- Beam inside the right rubber track of a 2.3 t machine; it carries rollers and idler.
- Datum: x forward from the slewing axis, z from the wheels' axle line, y from the track's middle.
- Chassis pads, inner side, y 85: four M16 each, at x −77 and 170 (±34), z −14 (±22). Heads lie inside the beam and are tightened from outside.
- Rollers: x −210, 55, 320, z −85; 153 wide with washers. Axles 30 mm, necked to 22 at the chassis end.
- Drive plate: welded to the inner side, x −295 to −170.
- Idler: radius 135 at x 575, in a sliding fork 150 wide.
- Tensioner hose: from the chassis at x 90, z 0.
- Outer cover: four M8 at x −222 and 252, z −27 and 21.
- Track horns run 115 above the axle line.
- Loads: 11.5 kN at any wheel.
- Mud and grit; 150 a year.

A channel open below sheds mud and lets the rollers in from underneath. I bend it from 8 mm S355, 170 mm wide, so 154 mm inside leaves the rollers 1 mm of play and the fork 2 mm a side. The roof is 90 mm above the axle line, 25 under the horns, with sloping shoulders.

Rounded tabs hang from the walls to hold the axles: 30 mm holes outside, 22 mm inside, so each axle's shoulder can be clamped. Eight 36 mm holes in the outer wall pass a socket to the M16 heads, and a 30 mm hole in the inner wall passes the hose.

The roof stops at x 430, 10 mm short of the idler. From there two walls 106 mm high carry on: 11.5 kN × 0.145 m over 30 cm³ is 56 MPa at most. Laser cutting and four bends need no tool of their own. But half a degree at one bend moves a roller tab by 1.2 mm, more than the rollers' play. So the walls are set to 154 to 155 mm inside at the tabs after bending and welding, and the axle holes are drilled in line after that.

The model, in CadQuery:

```python
"""Right track frame. Here z 0 lies 235 below the wheels' axle line; x and y are as in the brief."""

import math
import cadquery as cq


def grid(across, up):
    return [(a, b) for a in across for b in up]


def both(size):
    return -size, size


CLEAR = {3: 3.4, 4: 4.5, 5: 5.5, 6: 6.6, 8: 9, 10: 11, 12: 13.5, 16: 17.5}
AXLE = 30
NECK_STEP = 4
WHEEL_Z = 235
TRACK_R = 135
FRAME_W, FRAME_T, FRAME_TOP, FRAME_SLOPE, FRAME_BEND = 170, 8, 325, 34, 18
FRAME_REAR, FRAME_ROOF_END, FRAME_FRONT, FRAME_FOOT, FRAME_FORK_TOP = -295, 430, 630, 170, 276
ROLLER_X, ROLLER_D = (-210, 55, 320), 100
ROLLER_Z = WHEEL_Z - TRACK_R + ROLLER_D / 2
ROLLER_TAB = 30
FRAME_PAD_X = (-77, 170)
FRAME_BOLTS, FRAME_BOLT_Z, ACCESS_D = grid(both(34), both(22)), 221, 36
FRAME_WINDOW = (526, 552, 192, 256, 12)
FRAME_COVER_SCREWS = grid((-222, 252), (208, 256))
TENSIONER_HOSE_AT = (90, WHEEL_Z)
TENSIONER_HOSE_HOLE = 30


def shifted(centres, by):
    return [(a + by[0], b + by[1]) for a, b in centres]


def hood(width, top, slope, r):
    """A solid bar with sloping shoulders and rounded bends, as long as the frame."""
    half, foot = width / 2, FRAME_TOP - 2 * FRAME_W
    return (
        cq.Workplane("YZ", origin=(FRAME_REAR, 0, 0))
        .polyline([(half, foot), (half, top - slope), (half - slope, top), (slope - half, top), (-half, top - slope), (-half, foot)])
        .close()
        .extrude(FRAME_FRONT - FRAME_REAR)
        .edges("|X and (not <Z)")
        .fillet(r)
    )


def drill(centres, d, depth):
    """Round cutters from the middle plane; a positive depth goes towards -y."""
    return cq.Workplane("XZ").pushPoints(centres).circle(d / 2).extrude(depth)


# The bent sheet: a channel that is open below
inner_slope = FRAME_SLOPE - FRAME_T * (1 - math.tan(math.radians(22.5)))
channel = hood(FRAME_W, FRAME_TOP, FRAME_SLOPE, FRAME_BEND + FRAME_T).cut(
    hood(FRAME_W - 2 * FRAME_T, FRAME_TOP - FRAME_T, inner_slope, FRAME_BEND)
)

# The side view, with a round tab under each roller axle
rise = FRAME_FOOT - ROLLER_Z
touch = math.acos(ROLLER_TAB / math.hypot(46, rise)) - math.atan2(rise, 46)
dx, dz = ROLLER_TAB * math.cos(touch), ROLLER_TAB * math.sin(touch)
profile = cq.Workplane("XZ").moveTo(FRAME_REAR, FRAME_FOOT)
for x in ROLLER_X:
    profile = (
        profile.lineTo(x - 46, FRAME_FOOT)
        .lineTo(x - dx, ROLLER_Z - dz)
        .threePointArc((x, ROLLER_Z - ROLLER_TAB), (x + dx, ROLLER_Z - dz))
        .lineTo(x + 46, FRAME_FOOT)
    )
profile = (
    profile.lineTo(FRAME_FRONT, FRAME_FOOT)
    .lineTo(FRAME_FRONT, FRAME_FORK_TOP)
    .lineTo(FRAME_ROOF_END, FRAME_FORK_TOP)
    .lineTo(FRAME_ROOF_END, FRAME_TOP + 1)
    .lineTo(FRAME_REAR, FRAME_TOP + 1)
    .close()
    .extrude(FRAME_W, both=True)
)
profile = (
    profile.edges("|Y")
    .filter(lambda e: abs(e.Center().z - FRAME_FOOT) < 0.01 and FRAME_REAR + 1 < e.Center().x < FRAME_FRONT - 1)
    .fillet(10)
)
profile = profile.edges("|Y and >X").fillet(24)

x0, x1, z0, z1, window_r = FRAME_WINDOW
window = (
    cq.Workplane("XZ")
    .center((x0 + x1) / 2, (z0 + z1) / 2)
    .rect(x1 - x0, z1 - z0)
    .extrude(FRAME_W, both=True)
    .edges("|Y")
    .fillet(window_r)
)

rollers = grid(ROLLER_X, (ROLLER_Z,))
pad_bolts = [at for x in FRAME_PAD_X for at in shifted(FRAME_BOLTS, (x, FRAME_BOLT_Z))]

frame = (
    channel.intersect(profile)
    .cut(window)
    # outer wall
    .cut(drill(pad_bolts, ACCESS_D, FRAME_W))
    .cut(drill(rollers, AXLE, FRAME_W))
    .cut(drill(FRAME_COVER_SCREWS, 8, FRAME_W))
    # inner wall
    .cut(drill([TENSIONER_HOSE_AT], TENSIONER_HOSE_HOLE, -FRAME_W))
    .cut(drill(rollers, AXLE - 2 * NECK_STEP, -FRAME_W))
    .cut(drill(pad_bolts, CLEAR[16], -FRAME_W))
)

result = frame
```
